The rear of a robot's cargo box needs a frame against which its door seals; 100 a year. Heights count from the liner's lower edge and depths inward from the sealing face. The liner's sides measure 367 mm over their outer faces, and corner posts stand 370 mm apart outside them. M4 screws cross post and liner 45.5 deep, at 60, 285 and 615 up. On each side, 12 mm bosses reach the liner 17.5 deep, at 300 and 485 up. Shelves lie 35 and 340 up, each for parcels 300 wide and 250 high, and the head plate is 662 up. A foam seal 6 mm wide presses on the face, all round the opening, with about 43 N in total.

Between liner and posts there is just 1.5 mm on each side. That suggests a shallow channel of 1.5 mm 5052 sheet, laser cut and bent, whose side flanges slip into those gaps and are held by the screws already there.

The opening is 336 × 608 mm and starts level with the lower shelf, so parcels slide out without a step. It leaves 14 mm of flat face at each side and above, enough for the 6 mm seal.

The lintel is the weak spot: a 17 mm strip of thin sheet across 336 mm would bend under the seal. A flange 25 mm deep is turned inward along its top, 660 mm up, 2 mm below the head plate. It stops 3 mm short of the liner's sides. Holes of 14 mm in the flanges let the bosses through with 1 mm to spare all round, and 10 mm corner radii suit hands and seal. Laser cutting leaves sharp edges, and hands reach past those of the opening and of the lintel's flange, so these are deburred on both faces before the sheet is bent; they are drawn sharp.

The part in build123d (millimetres):

```python
"""Door jamb. A flange stiffens the lintel, on which the seal presses; it lies level with the liner's top, clear of the head plate."""

from build123d import *

CAB_HW = 215
PROFILE = 20
POSTS_X = 195
POSTS_Y = (-180, 140)
LINER_T, LINER_Z, LINER_TOP, LINER_SCREW_Z = 1.5, 325, 985, (385, 610, 940)
LINER_X = POSTS_X - PROFILE / 2 - 2 * LINER_T
JAMB_Y = 185.5
JAMB_HW = 168
JAMB_Z = (360, 968)
LINTEL_W = 25
LATCH_BOSSES, BOSS_HOLE = [(168, z) for z in (625, 810)], 14  # they pass through the flanges to the liner
CLEAR = {3: 3.4, 4: 4.5, 5: 5.5, 6: 6.6, 8: 9}


def bent(points, thickness, radius):
    """The section of bent sheet about a centre line."""
    with BuildSketch() as section:
        with BuildLine():
            FilletPolyline(*points, radius=radius + thickness / 2)
        trace(line_width=thickness)
    return section.sketch


def holes(diameter, points):
    """A sketch of round holes."""
    with BuildSketch() as sketch:
        with Locations(*points):
            Circle(diameter / 2)
    return sketch.sketch


def liner_end(screw_y, top):
    """A shallow channel whose outer face lies at y = 0; its flanges go between liner sides and posts."""
    t, x = LINER_T, LINER_X + 1.5 * LINER_T
    with BuildPart() as end:
        with BuildSketch():
            add(bent([(-x, screw_y + 12), (-x, t / 2), (x, t / 2), (x, screw_y + 12)], t, t))
        extrude(amount=top - LINER_Z)
        with BuildSketch(Plane.YZ):
            add(holes(CLEAR[4], [(screw_y, z - LINER_Z) for z in LINER_SCREW_Z]))
        extrude(amount=CAB_HW, both=True, mode=Mode.SUBTRACT)
    return end.part


# The edges of the opening and of the lintel's flange are deburred on both faces, and are drawn sharp
t, high = LINER_T, LINER_TOP - LINER_T - LINER_Z
with BuildPart() as jamb:
    add(liner_end(JAMB_Y - POSTS_Y[1], LINER_TOP - 3 * t))
    with BuildSketch(Plane.YZ):
        add(bent([(t / 2, high - LINTEL_W), (t / 2, high + t / 2), (LINTEL_W, high + t / 2)], t, t))
    extrude(amount=LINER_X - 2 * t, both=True)
    with BuildSketch(Plane.XZ):
        with Locations((0, JAMB_Z[0] - LINER_Z)):
            RectangleRounded(2 * JAMB_HW, JAMB_Z[1] - JAMB_Z[0], 10, align=(Align.CENTER, Align.MIN))
    extrude(amount=-LINER_T, mode=Mode.SUBTRACT)
    with BuildSketch(Plane.YZ):
        add(holes(BOSS_HOLE, [(JAMB_Y - y, z - LINER_Z) for y, z in LATCH_BOSSES]))
    extrude(amount=CAB_HW, both=True, mode=Mode.SUBTRACT)

result = jamb.part
```
